This nut holds a vacuum seal together where a 12.7 mm copper water tube leaves a pump. It is undone whenever the pump is cleaned, so it must still turn freely after years.

Datum: the outer end of a steel boss. The boss carries an M30 × 1.5 thread over its last 13 mm. On its end lies a loose brass follower with a head 27 mm across and 3 mm thick, which the nut presses down. The tube passes through the middle and swings by 0.4 degrees. A coupling on the tube starts 11 mm beyond the datum, and the nut must not reach it.

The seal is made by the bore round the ring, so the nut needs only a firm pull with an ordinary spanner. Air side, with occasional water. Each pump has two: 200 a year.

Steel on steel can rust or seize between cleanings, so the nut is brass, C360, which also threads cleanly. It is turned from 36 mm hexagon bar. That size takes a standard spanner and leaves 3 mm of metal outside the thread at the flats.

Inside, 13 mm of M30 × 1.5 uses the whole thread on the boss. A further 3 mm at 28.5 mm across houses the follower's head. The nut therefore bottoms on the head just as its thread covers the boss's.

The floor is 4 mm thick and has a 16 mm hole. This leaves 1.6 mm round the tube for its swing, and a broad ring of floor to press on the 27 mm head. In all the nut is 20 mm long and ends 7 mm beyond the boss, 4 mm short of the coupling.

The model, in build123d:

```python
"""Feedthrough nut. Its open end lies on z = 0 and z points outward, away from the pump; the datum, the boss's outer end, is at z = 13."""

from build123d import *

GLAND_D = 30
FINE = 1.5
NUT_AF, NUT_L, NUT_ROOM, NUT_THREAD, NUT_HOLE = 36, 20, 16, 13, 16
UP = (Align.CENTER, Align.CENTER, Align.MIN)


def hexagon(flats, height, bore=0):
    with BuildPart() as part:
        with BuildSketch():
            RegularPolygon(flats / 2, 6, major_radius=False)
        extrude(amount=height)
        if bore:
            Hole(bore / 2)
    return part.part


with BuildPart() as nut:
    add(hexagon(NUT_AF, NUT_L, NUT_HOLE))
    Cylinder((GLAND_D - FINE) / 2, NUT_ROOM, align=UP, mode=Mode.SUBTRACT)
    Cylinder(GLAND_D / 2, NUT_THREAD, align=UP, mode=Mode.SUBTRACT)

result = nut.part
```
